Spine of a two-wheeled fighting robot; it joins the two wheel axles and carries the sword's mount. One a year. Positions are from its middle, on the axle line.

- Stub axles enter both ends: shank 32 mm (fit H7), 120 mm long, shoulder stopping at 370. They must be in line once the frame is complete.
- Vertical M8 bolts hold each axle at 285 and 340.
- Bulkheads sit at 97.5 to 103.5 and 352 to 358 on both sides, with notches 40.8 mm wide.
- A deck plate lies on top across the middle. A terminal plate hangs below on two vertical M6 screws at ±72.
- Worst load: 5 kN across each wheel, at 450.
- Indoors, with heavy shocks. The robot is close to its weight limit.

The job is bending between two wheels, plus a true seat for each axle. I take 40 mm square tube in S355, sawn to 740 mm. At the inner bulkhead the moment is 5 kN × 346 mm, which gives about 250 MPa against a yield of 355.

The 6 mm wall is set by the axles. It leaves 28 mm inside, so a 32 mm bore cuts into all four walls, guides the shank along four bands and still leaves 4 mm of steel. A 4 mm wall would be 32 mm inside already, with nothing to ream.

Both ends are bored 123 mm deep, 3 mm more than the shank, so the axle stops on its shoulder. This is done after welding, because weld heat would pull finished bores out of line. A 0.5 mm chamfer leads the shank in. The cross holes are 8.5 mm for the axle bolts and 6.6 mm for the terminal plate's screws.

CAD program (OpenSCAD, mm):

```openscad
// Beam.

$fn = 96;
eps = 0.01;

CLEAR_6 = 6.6;  // clearance hole
AXLE_SHANK_L = 120;
BEAM_BORE = 32;  // H7: it guides the shank from the mouth on, and the cross bolts keep it in
BEAM_BORE_L = AXLE_SHANK_L + 3;
AXLE_BOLTS_X = [285, 340];
AXLE_CROSS_HOLE = 8.5;
BEAM = 40;
BEAM_WALL = 6;
BEAM_R = 9;
BEAM_X = 370;
TERMINAL_SCREW_X = 72;
MOUTH_CHAMFER = 0.5;

module rounded_square(size, r) {
    offset(r = r) square(size - 2 * r, center = true);
}

// A hole that goes down from z = 0, with a chamfered mouth, and ends in a drill's point.
module drilled(d, depth, chamfer, point = 140) {
    r = d / 2;
    rotate_extrude()
        polygon([
            [0, eps],
            [r + chamfer + eps, eps],
            [r, -chamfer],
            [r, -depth],
            [0, -depth - r / tan(point / 2)]
        ]);
}

module cross_hole(d) {
    cylinder(d = d, h = BEAM + 2 * eps, center = true);
}

difference() {
    rotate([90, 0, 90])
        linear_extrude(height = 2 * BEAM_X, center = true)
            difference() {
                rounded_square(BEAM, BEAM_R);
                rounded_square(BEAM - 2 * BEAM_WALL, BEAM_R - BEAM_WALL);
            }

    for (s = [1, -1]) {
        translate([s * BEAM_X, 0, 0])
            rotate([0, 90 * s, 0])
                drilled(BEAM_BORE, BEAM_BORE_L, MOUTH_CHAMFER, point = 130);

        for (x = AXLE_BOLTS_X)
            translate([s * x, 0, 0]) cross_hole(AXLE_CROSS_HOLE);

        translate([s * TERMINAL_SCREW_X, 0, 0]) cross_hole(CLEAR_6);
    }
}
```
